- Closes the magnetic path behind twelve rotor magnets and holds them against spin.
- Datum: underside of the motor base, z = 0.
- Magnets: 0.034 g each, 2.4 mm wide, outer radius 6.48 mm, z 3.15 to 5.55, bonded in.
- Aluminium bell: 13.02 ±0.006 mm spigot, bored out to 11.5 mm, from z 5.05 up to a rim at z 6.9; this is the joint that centres the part.
- Solder joints stand below it, up to z 2.25.
- Keep within 15 mm diameter.
- Speed: up to 81,400 rpm from 3.7 V. The motor must change speed quickly, so mass at this radius is costly.
- Humid air.
- Yearly need: 200,000.

Only a magnetic metal closes the path, so the ring is steel; a free-cutting grade suits turning from tube at this volume. Nickel plating keeps off rust.

The 13.0 mm bore is 0.02 mm tight on the spigot and leaves 0.02 mm of bond line behind the magnets. The bore must keep to ±0.006 mm after plating, so that the fit stays 0.008 to 0.032 mm tight. The ring runs from the magnets' lower ends to the bell's rim, 3.75 mm, and stays 0.9 mm above the solder.

The wall is 0.4 mm, for about 0.5 g. Doubling it would double the mass where it slows the rotor most, so I accept a wall that is likely to saturate behind the magnets.

At 81,400 rpm each magnet pulls outward with 15 N: 12 x 15 / 2π = 29 N over 0.4 x 2.4 mm is 30 MPa, and the ring's own spin adds 26 MPa. The nominal press fit adds up to 0.02 / 13 x 200 GPa = 308 MPa if the bell doesn't yield. At the tightest fit that would be 0.032 / 13 x 200 GPa = 492 MPa, over the 400 MPa or so at which this steel yields when cold-drawn. But the spigot's 0.76 mm wall gives too: the ring takes 0.76 x 70 / (0.76 x 70 + 0.4 x 200) = 40% of the squeeze, 197 MPa, or 253 MPa with the spin. Close to the bell's stiff deck it takes more and may yield slightly, but it keeps its grip. A 0.15 mm lead-in starts the press.

CAD program (CadQuery, mm):

```python
"""Rotor flux ring. Its lower end is z = 0 here, which lies 3.15 above the underside of the motor base."""

import cadquery as cq

STATOR_LOW = 3.3
SHEET_T = 0.35
SHEETS = 6
STACK = SHEETS * SHEET_T
STATOR_MID = STATOR_LOW + STACK / 2
MAGNET_H = 2.4
MAGNET_TOP = STATOR_MID + MAGNET_H / 2
BELL_D, RING_BORE, RING_LOW, RING_LEAD_IN = 13.8, 13.0, MAGNET_TOP - MAGNET_H, 0.15
RING_TOP = 6.9


def turned(points):
    """A body of revolution about z from (radius, height) corners."""
    return cq.Workplane("XZ").polyline(points).close().revolve(360, (0, 0, 0), (0, 1, 0))


bore, height = RING_BORE / 2, RING_TOP - RING_LOW
ring = turned([(bore, 0), (BELL_D / 2, 0), (BELL_D / 2, height), (bore + RING_LEAD_IN, height), (bore, height - RING_LEAD_IN)])

result = ring
```
